Users of a benchtop heat sealer set time and temperature by turning a rotary encoder. We need its knob, 1,000 a year.

The knob sits in a round dish in the front panel. Take the dish's floor as datum, measuring outwards. The floor is 44.5 mm in diameter, and the dish widens from there. The encoder's shaft is on its centre: 6 mm diameter, with a flat that leaves 4.5 mm across. The flat starts 1 mm out and the shaft ends 8 mm out.

When the drawer below is open, a microplate is lifted straight up past the knob, its edge 19.8 mm out from the floor. Keep at least 2 mm away from it.

The encoder has 20 clicks a turn and needs about 15 N mm for each. The knob should turn easily with gloved fingers, and must pull off for service but not work loose. Expect wiping with 70% ethanol.

Gloved fingers want a large rim, and the dish allows one of 41.5 mm with 1.5 mm of gap. A click then takes only 15 / 20.75 = 0.7 N at the rim. The knob starts 1 mm above the floor and is 16 mm high, so it ends 17 mm out and leaves 2.8 mm to the passing plate.

It is moulded in PA6, because the shaped socket and hollow back would each need machining otherwise. The shell is about 2 mm thick at rim and face, and the rim tapers by 0.5 mm a side for release.

A D-shaped hub of about 8.6 mm in the middle has a socket to match, 6.52 mm in diameter and 5.02 mm across the flat. It takes a bought barbed spring clip 0.08 mm larger, which stays in the knob and grips the shaft, so the knob can be pulled off. The socket is 7.5 mm deep for 7 mm of shaft. Beyond it, a narrow core in a round 10 mm hub would stop the clip too, but it would leave a wall of 5.1 - 1.25 = 3.85 mm at the face. That is nearly twice the face's 2 mm, where about 1.2 mm is the most that does not show, so the face would sink over the hub. The socket's D therefore runs on to the face, slightly narrower, with two 1 mm ribs in it to stop the clip. The hub's outside follows it, with a wall that grows from 1 mm at the mouth to 1.2 mm at the face, as both sides taper for release.

CAD program (OpenSCAD, mm):

```openscad
// Knob. z = 0 is its open back, 1 mm out from the dish's floor; z points outwards.

$fn = 180;

KNOB_D = 41.5;
KNOB_H = 16;
CLIP = [6.6, 5.1, 7.5];
SOCKET = [CLIP[0] - 0.08, CLIP[1] - 0.08];
HUB_WALL = 1;  // at the mouth; 1.2 at the face, so that the face does not sink
TOP_R = 1.2;
eps = 0.01;

// The section of a shaft with a flat toward +x.
module d_shape(d, across) {
    difference() {
        circle(d = d);
        translate([across, 0]) square(d, center = true);
    }
}

// A D-shaped stem on z = 0 that widens by grow a side up to its top.
module d_stem(d, across, h, grow) {
    hull() {
        linear_extrude(eps) d_shape(d, across);
        translate([0, 0, h - eps])
            linear_extrude(eps) d_shape(d + 2 * grow, across + 2 * grow);
    }
}

// A cone on z = 0, carried on at the same taper below and above its ends.
module cone(r1, r2, h, below = 0, above = 0) {
    taper = (r2 - r1) / h;
    translate([0, 0, -below])
        cylinder(h = h + below + above,
                 r1 = r1 - taper * below,
                 r2 = r2 + taper * above);
}

// The outer cone with its top edge rounded.
module body(r1, r2, h, fillet_r, steps = 24) {
    a = atan((r1 - r2) / h);
    cz = h - fillet_r;
    cx = r1 - (r1 - r2) * cz / h - fillet_r / cos(a);
    rotate_extrude()
        polygon(concat(
            [[0, 0], [r1, 0]],
            [for (i = [0:steps])
                let (t = a + (90 - a) * i / steps)
                [cx + fillet_r * cos(t), cz + fillet_r * sin(t)]],
            [[0, h]]
        ));
}

difference() {
    union() {
        difference() {
            body(KNOB_D / 2, KNOB_D / 2 - 0.5, KNOB_H, TOP_R);
            cone(KNOB_D / 2 - 2, KNOB_D / 2 - 2.4, KNOB_H - 2, below = eps);
        }
        d_stem(SOCKET[0] + 2 * HUB_WALL, SOCKET[1] + 2 * HUB_WALL, KNOB_H - 2 + eps, 0.1);
    }
    // for the clip that grips the 6 mm D-shaft
    translate([0, 0, -eps])
        linear_extrude(CLIP[2] + eps)
            d_shape(SOCKET[0], SOCKET[1]);
    // the D runs on to the face, but for two ribs that stop the clip
    difference() {
        translate([0, 0, CLIP[2] - eps])
            d_stem(SOCKET[0] - 0.1, SOCKET[1] - 0.1, KNOB_H - 2 - CLIP[2] + eps, -0.05);
        for (s = [-1, 1])
            translate([0, s * SOCKET[0] / 2, CLIP[2]])
                linear_extrude(height = KNOB_H - 2 - CLIP[2] + eps, scale = 1.1)
                    square([0.9, 2], center = true);
    }
}
```
